One small hand latch is to hold the sliding frame settings of an exoskeleton. It rocks on a 4 mm pin, our datum. The sliding rod's face lies 7.55 mm from the pin's axis. Its notches are 5 mm wide and 2.8 mm deep with 1 mm corners. The engaged notch is 28.5 mm along the rod, toward the mouth, and its walls lean 18° from square, so that they face the pin.

A coil spring, 6 mm across and 11 mm long as fitted, stands 22 mm beyond the pin on a floor 2.7 mm nearer the rod than the axis. It pushes with about 6 N. The slot is 10 mm wide, and reaches 36 mm toward the mouth and 34 mm the other way. A gloved thumb must free the latch within 8° of rocking. The rod pushes with up to 1.9 kN. Outdoors. Make 900 a year.

The rod's force must not open the latch. Since the notch walls face the pin, the tooth gets matching flanks and the load runs almost straight into the pin.

The tooth is 4.5 mm thick, 0.25 mm clear on each side of the notch, and fills its 2.8 mm depth. The body is 9.5 mm wide. Tooth shear is 1,900 / (4.5 × 9.5) = 44 MPa and pressure on the pin is 1,900 / (4 × 9.5) = 50 MPa, both easy for 7075. Moulded nylon would creep under them.

A blind seat 6.5 mm across guides the spring in the tail. The tail's outer side rises into a thumb pad. Pressing it by 8° lifts the tooth 28.5 × sin 8° = 4 mm, clear of the notch. The profile is one straight cut with only the pivot and the spring seat to drill, so milling suits 900 a year without a tool.

The model, in build123d:

```python
"""Rocker latch. The pin runs along x at y = -13.5, z = -36. z = 0 is the slot's mouth, and the rod's face is at y = -5.95."""

import math
from collections import namedtuple
from build123d import *

X, Y, Z = Vector(1, 0, 0), Vector(0, 1, 0), Vector(0, 0, 1)
SIDE = Plane.YZ
FRONT = Plane.XZ
CUT = Mode.SUBTRACT
Bore = namedtuple("Bore", "at way d depth kind through", defaults=("drill", True))
BLADE_T = 11.9
NOTCH_Z = -7.5
NOTCH_W = 5
NOTCH_DEPTH = 2.8
NOTCH_R = 1
TOOTH_PLAY = 0.25
NOTCH_SLANT = 18  # the notch's walls face the latch's pivot, so that neither push nor pull lifts it
DOWEL = 4
LATCH_PIVOT = (-13.5, -36)
LATCH_W = 9.5
LATCH_FLOOR = -10.81
LATCH_SPRING_Z, LATCH_TAIL, SMALL_SPRING = -58, -15, (6, 0.7, 11)  # outside, wire, fitted length
LATCH_OUTLINE = [(-9.6, -38, 4), (LATCH_TAIL, -50, 4), (LATCH_TAIL, -66), (-25, -66, 5), (-25, -49, 6), (-18.5, -41, 6), (-18, -3, 3)]


def outline(corners):
    """A polygon; a third number rounds that corner."""
    with BuildSketch(mode=Mode.PRIVATE) as sketch:
        points = [c[:2] for c in corners]
        turning = sum(a[0] * b[1] - a[1] * b[0] for a, b in zip(points, points[1:] + points[:1]))
        Polygon(*(points if turning > 0 else points[::-1]), align=None)
        for corner in corners:
            if len(corner) > 2:
                fillet(sketch.vertices().sort_by_distance((*corner[:2], 0))[0], corner[2])
    return sketch.sketch


def prism(view, sketch, a, b, mode=Mode.ADD):
    """Extrudes a sketch from a to b: SIDE (y, z) along x, FRONT (x, z) along y."""
    way = Y if view is FRONT else view.z_dir
    extrude(Pos(way * a) * (view * sketch), amount=b - a, dir=way, mode=mode)


def across(sketch, w, mode=Mode.ADD):
    prism(SIDE, sketch, -w / 2, w / 2, mode)


def spin(profile, at=(0, 0, 0), way=Z, mode=Mode.ADD):
    """Revolves a profile of (radius, height) about an axis."""
    revolve(Plane(at, z_dir=way).location * (FRONT * outline(profile)), Axis(at, way), mode=mode)


COARSE = {3: 0.5, 4: 0.7, 5: 0.8, 6: 1, 8: 1.25}
POINT = 0.18  # height of a 140 degree drill point, in diameters
TAP_RUN = 3  # pitches drilled beyond a blind thread


def drill(bores):
    for at, way, d, depth, kind, through in bores:
        profile = [(0, 0), (d / 2, 0), (d / 2, depth), (0, depth)]
        if kind == "sink":  # seat of an ISO 10642 head
            head = 1.12 * math.floor(d)
            profile[1:2] = [(head, 0), (d / 2, head - d / 2)]
        elif kind == "core":  # ends in the point of a twist drill
            profile[2] = (d / 2, depth - 0.3 * d)
        elif kind == "ream" and round(d) >= 8:  # lead-in
            profile[1:2] = [(d / 2 + 0.3, 0), (d / 2, 0.3)]
        if kind in ("tap", "ream") and not through:
            core, end = (d - COARSE[d], depth + TAP_RUN * COARSE[d]) if kind == "tap" else (d - 0.2, depth + 0.6)
            profile[-1:] = [(core / 2, depth), (core / 2, end), (0, end + POINT * core)]
        spin(profile, at, way, CUT)


NOTCH_FRAME = Pos(0, -BLADE_T / 2, NOTCH_Z) * Rot(-NOTCH_SLANT, 0, 0)  # on the latched face; y runs into it
LATCH_BORES = [Bore((LATCH_W / 2, *LATCH_PIVOT), -X, DOWEL + 0.2, LATCH_W),
               Bore((0, LATCH_TAIL, LATCH_SPRING_Z), -Y, SMALL_SPRING[0] + 0.5, LATCH_TAIL - LATCH_FLOOR + SMALL_SPRING[2], "flat", False)]

half = NOTCH_W / 2 - TOOTH_PLAY
tooth = [(-7, half, 2), (NOTCH_DEPTH, half, NOTCH_R), (NOTCH_DEPTH, -half, NOTCH_R), (-3.5, -half, 1.6)]
with BuildPart() as lever:
    across(outline([(*tuple((NOTCH_FRAME * Pos(0, y, z)).position)[1:], r) for y, z, r in tooth] + LATCH_OUTLINE), LATCH_W)
    drill(LATCH_BORES)

result = lever.part
```
